- Carries the front of a toy car on a turret that must swivel freely whenever the car is blocked.
- Lies between two flat ABS faces 0.8 mm apart, round a 5 mm neck on the turret. The gearbox above it has a 5.5 mm hole, which a lead-in widens to 6.1 mm at the face.
- Steady load 1.1 N; up to 33 N for a moment when a child leans on the car.
- On a slippery floor only 1.5 N mm is left to turn the turret. Friction must stay below that even if the grease has gone.
- Slow turning, indoor dust. 200,000 a year.

Friction torque grows with the radius at which the load rests, so the washer is kept small: 9 mm outside, with a 5.3 mm bore that clears the neck. The mean radius is 3.6 mm.

- Greased, at a coefficient of 0.1: 1.1 x 3.6 x 0.1 = 0.4 N mm.
- Dry, at 0.25: 1.0 N mm, still under the 1.5 available.

A 20 mm washer with the same bore would take about 1.7 N mm dry, and the turret could stick.

The ring still has 42 mm² of face, of which some 35 bear on the gearbox round its hole. A child's 33 N gives about 1 MPa, which marks neither side. Acetal is chosen because it slides well on ABS, while ABS on ABS tends to squeak and wear. The thickness simply fills the 0.8 mm gap. It is a plain moulded ring, the same both ways up, so it can't be fitted wrongly.

The model, in CadQuery:

```python
"""Thrust washer."""

import cadquery as cq

TURRET_TOP = 21.8
TURRET_NECK_D = 5
WASHER_D = 9  # small and greased, so that the turret swivels freely
CASE_Z = 22.6

washer = (
    cq.Workplane("XY")
    .circle(WASHER_D / 2)
    .circle(TURRET_NECK_D / 2 + 0.15)
    .extrude(CASE_Z - TURRET_TOP)
)

result = washer
```
